Under the nose of a 67 g toy robot, two reflective infrared sensors look down at a line on paper. This part shades them, keeps each from seeing the other's light, and carries the front of the robot, 0.14 N, sliding on the paper.

Datum: the floor under the robot's middle; y runs back, z up. The sensors are 6.4 wide, 4.9 deep, centred at x ±4.75, y −13.4, with their faces at z 3.1. They hang from a board above that must feel no knock. The base has a socket open from below: 16.8 wide, y −18.7 to −9.5, with a bay 5.2 wide reaching y −20.1. Its mouth is at z 3. Its roof is at z 6.8 and 1.6 thick, with a 2.2 hole at y −18.1 and an opening 16.4 wide and 5.4 deep, through which the sensors pass. Expect falls from 850 mm straight onto this part. 200,000 a year.

The part must be dark to infrared, so I mould it in ABS coloured with carbon black; some black dyes let infrared through. ABS is no sliding plastic, but under 0.14 N, at a friction of about 0.4, the skids drag by only 0.06 N, and each wheel pushes with 0.19 N. Its top bears on the socket's roof, which takes a fall. The pocket floors lie at z 2.8, 0.3 below the sensors, so a knock doesn't reach their board.

A wall outside each sensor would be only 0.3 thick, so the pockets run out through the sides and the socket closes them down to z 3. A slit 0.2 high stays open over each pocket floor. It lies below the sensors' faces, which look down, so light from the side doesn't shine straight into them. Each sensor looks through a 5 × 3.5 window. Between the two, a screen 1.2 thick reaches down to z 1.

Two skids with 2.6 mm ball ends touch the paper at x ±4.7, y −17, ahead of the windows. They lie wholly in one half of the mould, so no flash scratches the paper. A 6 mm screw comes down through the roof at y −18.1. The block there also reaches down to z 1, which leaves a closed floor under the screw's hole. The screw goes 4.4 mm into the block, but 1.6 of that is its point, so 2.8 mm of full thread bites. That puts some 17 mm² of ABS in shear, good for over 100 N.

CAD program (build123d, mm):

```python
"""Sensor shroud."""

import math
from build123d import *

SIDES = (1, -1)
RIB = 1.2
DRAFT = 0.6
PLAY = 0.1
LEAD_IN = 0.3
SHORT_SCREW = 6
PILOT = 1.6
FLOOR_Z = 5.6
SHROUD_W, SHROUD_FRONT, SHROUD_BACK, SHROUD_Z, SHROUD_TOP = 16.6, -18.6, -9.6, 2.2, 6.8
ROOF_T = 1.6
SHROUD_SCREW_Y = -18.1
BAFFLE_W, BAFFLE_FRONT, BAFFLE_BACK, BAFFLE_Z = 5, -20, -16.5, 1
SKID_X, SKID_Y, SKID_D = 4.7, -17, 2.6
SENSOR_W = 6.4
SENSOR_D = 4.9
SENSOR_SPACING, SENSOR_ROW = 9.5, -13.4  # one on each side of a 6 to 6.5 mm line, with room for its slant in a bend
SENSORS, SENSOR_FACE, SENSOR_LEDGE = [(s * SENSOR_SPACING / 2, SENSOR_ROW) for s in SIDES], 3.1, 0.7
POCKET_DRAFT, POCKET_MOUTH, WINDOW_RIM = 3, 1.5, 0.4  # each sensor's pocket runs on, out through the shroud's side
POCKET_FLOOR = SENSOR_FACE - 0.3  # clear of the sensors, so that no knock reaches their board


def slope(degrees=DRAFT):
    return math.tan(math.radians(degrees))


class Post(BasePartObject):
    """A round boss or core pin along z, d across where it starts; a negative draft narrows it."""

    def __init__(self, d, length, draft=DRAFT, mode=Mode.ADD):
        end = d / 2 + length * slope(draft)
        super().__init__(Solid.make_cone(d / 2, end, length) if draft else Solid.make_cylinder(d / 2, length), mode=mode)


class Bar(BasePartObject):
    """A rib or block along z, w by h where it starts; a negative draft narrows it."""

    def __init__(self, w, h, length, draft=DRAFT, mode=Mode.ADD):
        grow = 2 * length * slope(draft)
        ends = [Wire.make_rect(w, h), Wire.make_rect(w + grow, h + grow, Plane.XY.offset(length))]
        super().__init__(Solid.make_loft(ends, ruled=True) if draft else Solid.extrude(Face(ends[0]), (0, 0, length)), mode=mode)


SHROUD_SCREW = Pos(0, SHROUD_SCREW_Y, SHROUD_TOP + ROOF_T)


def shroud_plan(grow=0):
    with BuildSketch() as plan:
        with Locations((0, (SHROUD_FRONT + SHROUD_BACK) / 2)):
            RectangleRounded(SHROUD_W + 2 * grow, SHROUD_BACK - SHROUD_FRONT + 2 * grow, 0.6 + grow)
        with Locations((0, (BAFFLE_FRONT + BAFFLE_BACK) / 2)):
            RectangleRounded(BAFFLE_W + 2 * grow, BAFFLE_BACK - BAFFLE_FRONT + 2 * grow, 0.6 + grow)
    return plan.sketch


def sensor_pocket(x, y):
    """It places the sensor by its inner end, and is open at the shroud's side, where the base shuts it in above z 3."""
    with BuildPart() as pocket:
        with Locations((x + math.copysign(POCKET_MOUTH / 2, x), y, POCKET_FLOOR)):
            Bar(SENSOR_W + PLAY + POCKET_MOUTH, SENSOR_D + PLAY, SHROUD_TOP - POCKET_FLOOR, POCKET_DRAFT)
    return pocket.part


with BuildPart() as shroud:
    extrude(Plane.XY.offset(FLOOR_Z) * shroud_plan(), amount=SHROUD_Z - FLOOR_Z, taper=DRAFT)
    extrude(Plane.XY.offset(FLOOR_Z) * shroud_plan(), amount=SHROUD_TOP - FLOOR_Z)
    chamfer(shroud.faces().sort_by(Axis.Z)[-1].edges(), LEAD_IN)
    with BuildSketch(Plane.XY.offset(BAFFLE_Z)):
        with Locations((0, (BAFFLE_FRONT + BAFFLE_BACK) / 2)):
            RectangleRounded(BAFFLE_W - 0.2, BAFFLE_BACK - BAFFLE_FRONT - 0.2, 0.6)
        with Locations((0, BAFFLE_BACK + 2)):
            Rectangle(RIB, 6)  # screen between the two pairs
    extrude(amount=SHROUD_Z - BAFFLE_Z)
    with Locations(*[(s * SKID_X, SKID_Y, SKID_D / 2) for s in SIDES]):
        Sphere(SKID_D / 2)
        Post(SKID_D, SHROUD_Z - SKID_D / 2, 0)
    with Locations((0, SENSOR_ROW, SHROUD_Z)):
        Bar(SHROUD_W - 2 * PLAY, SENSOR_D + RIB, -WINDOW_RIM, 0)  # rim round the windows
    add([sensor_pocket(*at) for at in SENSORS], mode=Mode.SUBTRACT)
    with Locations(*[(x, y, POCKET_FLOOR) for x, y in SENSORS]):  # a window under each sensor
        Bar(SENSOR_W - 2 * SENSOR_LEDGE, SENSOR_D - 2 * SENSOR_LEDGE, SHROUD_Z - WINDOW_RIM - POCKET_FLOOR, 0, Mode.SUBTRACT)
    with Locations(SHROUD_SCREW * Rot(180, 0, 0)):
        Post(PILOT, SHORT_SCREW + 0.5, -DRAFT, Mode.SUBTRACT)

result = shroud.part
```
